This shaft carries a pump's rotor and impeller at up to 3,150 rpm and 0.4 N m, in water at 2 to 110 °C that is its only lubricant. From the front face of the first bearing, two alumina bearings of 12.00 mm bore and 12 mm length start at 0 and 72.7 mm; a steel rotor sleeve from 18.5 to 72 mm is bored 12.56 mm for its first 47 mm and 12.26 mm after that, and a steel impeller hub of 11.92 mm bore lies from -19 to -6 mm. Air at the front must be able to reach a vent port behind the shaft, whose plug ends at 85 mm, and through that port a screwdriver must be able to turn a stuck rotor; 100,000 a year.

Alumina does not rust, and against alumina bearings its running play stays the same hot or cold. The journals are 11.96 mm, for 0.04 mm of play. At 0.4 N m the torsion in them is only about 1.2 N/mm².

The rotor sits on raised seats of 12.6 and 12.3 mm, each 0.04 mm tight in its steel bore. Steel outgrows the ceramic by about 0.011 mm at 110 °C, so grip remains. The step between the seats lets the rear one pass the sleeve's wider front bore, and the ground journal passes both bores without touching.

A 4 mm hole runs the full 102 mm and carries air to the tail. The rear end has a slot 1.5 mm wide and 2 mm deep for the screwdriver.

The blank is pressed isostatically, slotted while green, fired, then diamond ground. Plain round sections suit all of these steps.

CAD program (build123d, mm):

```python
"""Shaft, along z from its front end, which lies at -19 mm from the front face of the first bearing. STACK_X, SLEEVE_X and SHAFT_X count from a point 26 mm ahead of that face."""

from build123d import *

STACK_X = 50.5
STACK_L = 40
DISC_T = 0.5
RING_L = 5.5
BEARING_BORE = 12
PLAY = 0.04
SHAFT_D, SHAFT_BORE, SHAFT_X, SHAFT_L = BEARING_BORE - PLAY, 4, 7, 102
FRONT_SEAT_D, REAR_SEAT_D = 12.6, 12.3  # the rotor's seats stand above the journals
SLEEVE_X = STACK_X - RING_L - DISC_T
CLAD_L = STACK_L + 2 * (STACK_X - SLEEVE_X)
TOP = (Align.CENTER, Align.CENTER, Align.MAX)


def outline(points):
    """A polygon; a third number rounds that corner."""
    with BuildSketch() as sketch:
        Polygon(*[p[:2] for p in points], align=None)
        for x, y, radius in (p for p in points if len(p) == 3):
            fillet(sketch.vertices().sort_by_distance((x, y, 0))[0], radius)
    return sketch.sketch


def turned(points):
    """An outline of (r, z), revolved about z."""
    with BuildPart() as part:
        with BuildSketch(Plane.XZ):
            add(outline(points))
        revolve(axis=Axis.Z)
    return part.part


def shaft_line(stock):
    """r and z: the front journal, the rotor's two seats with their leads, the rear journal."""
    journal, front, rear = (d / 2 + stock for d in (SHAFT_D, FRONT_SEAT_D, REAR_SEAT_D))
    start, step, end = SLEEVE_X - SHAFT_X, STACK_X - SHAFT_X, SLEEVE_X + CLAD_L - SHAFT_X
    return [(journal, 0), (journal, start), (front, start + 0.4), (front, step - 1), (rear, step), (rear, end), (journal, end + 1), (journal, SHAFT_L)]


stock = 0

with BuildPart() as shaft:
    add(turned([(SHAFT_BORE / 2, 0), *shaft_line(stock), (SHAFT_BORE / 2, SHAFT_L)]))
    chamfer([end.outer_wire().edge() for end in shaft.faces().filter_by(Axis.Z)], 0.5 + stock)
    with Locations((0, 0, SHAFT_L)):
        Box(2 * SHAFT_D, 1.5, 2, align=TOP, mode=Mode.SUBTRACT)  # for a screwdriver

result = shaft.part
```
